The bed of a heat press, on which pads and garment lie. It rides on a drawer. Measure from the centre of its top face, x towards the user, in mm.

- Support pads of 295 × 380. The hot plate presses 3.4 kN onto them, over 290 × 380.
- Two steel crossbars, 4.76 thick, lie under the bed at x = ±80 and reach y = ±186. They take the press load to the frame.
- Four M5 studs point down at (±55, ±99.5) to locate it on springs.
- A pull handle on the front needs two M3 screws at y = ±44, 8.7 below the top.
- The frame's top edges pass 23 below the top when the bed is pressed down.
- Garments are dragged over all edges. Keep it light, as it hangs out on slides.
- 2,000 a year.

The bed needs a flat top, smooth edges and little weight. A shallow tray drawn from 1.9 mm DC01 gives all three at about 2 kg. It is 305 × 392 mm, a few millimetres larger than the pads, with 16 mm corners and a 5.7 mm radius round the top edge for cloth to slide over.

The skirt stiffens the rim. The top overhangs each crossbar by 65 mm under load. As flat sheet it would sag 11.7 × 65⁴ / (8 × 210,000 × 224) = 0.55 mm at the ends; the skirts on both sides hold the corners, but stand too far apart to help midway between them, where the end skirt alone takes off a little. Count on up to 0.55 mm there, which the pads, 18 mm of foam and silicone sponge, take up. At 13 mm deep the skirt still clears the frame by 10 mm when the bed is down.

The skirt also gives the handle a wall to screw to, through two 3.4 mm holes. Four 5 mm holes in the top take self-clinching studs. The crossbars are welded on before the tray is powder coated.

The model, in FreeCAD:

```python
"""Lower platen."""

import FreeCAD as App
import Part
from FreeCAD import Vector

PLATE = 4.76
TRAY_T = 1.9
CLEAR = {3: 3.4, 4: 4.5, 5: 5.5, 6: 6.6, 8: 9}  # ISO 273 clearance holes
SIDE_IN = 66
SIDE_OUT = SIDE_IN + PLATE
SLIDE_T = 12.7
TRAY_L, TRAY_W, TRAY_H = 305, 392, 13
FLOAT_PITCH, FLOAT_Y = 110, 16  # spring studs: pitch along x, distance outside the slides
FLOATS = [(x * FLOAT_PITCH / 2, y * (SIDE_OUT + SLIDE_T + FLOAT_Y)) for y in (-1, 1) for x in (-1, 1)]
PULL_PITCH, PULL_Z = 88, -8.7
pierced = True


def rounded_block(inset):
    """The tray's outer form, moved inwards by inset on all faces but the bottom."""
    length, width = TRAY_L - 2 * inset, TRAY_W - 2 * inset
    block = Part.makeBox(length, width, TRAY_H - inset, Vector(-length / 2, -width / 2, -TRAY_H))
    upright = [e for e in block.Edges if abs(e.Vertexes[0].Z - e.Vertexes[-1].Z) > 1e-3]
    block = block.makeFillet(16 - inset, upright)
    top = [e for e in block.Edges if all(abs(v.Z + inset) < 1e-3 for v in e.Vertexes)]
    return block.makeFillet(3 * TRAY_T - inset, top)


tray = rounded_block(0).cut(rounded_block(TRAY_T))
if pierced:
    pull_holes = [
        Part.makeCylinder(CLEAR[3] / 2, 3, Vector(TRAY_L / 2, y * PULL_PITCH / 2, PULL_Z), Vector(-1, 0, 0))
        for y in (-1, 1)
    ]
    float_holes = [Part.makeCylinder(5 / 2, TRAY_H, Vector(x, y, -TRAY_H)) for x, y in FLOATS]
    tray = tray.cut(pull_holes + float_holes)

result = tray
Part.show(result)
```
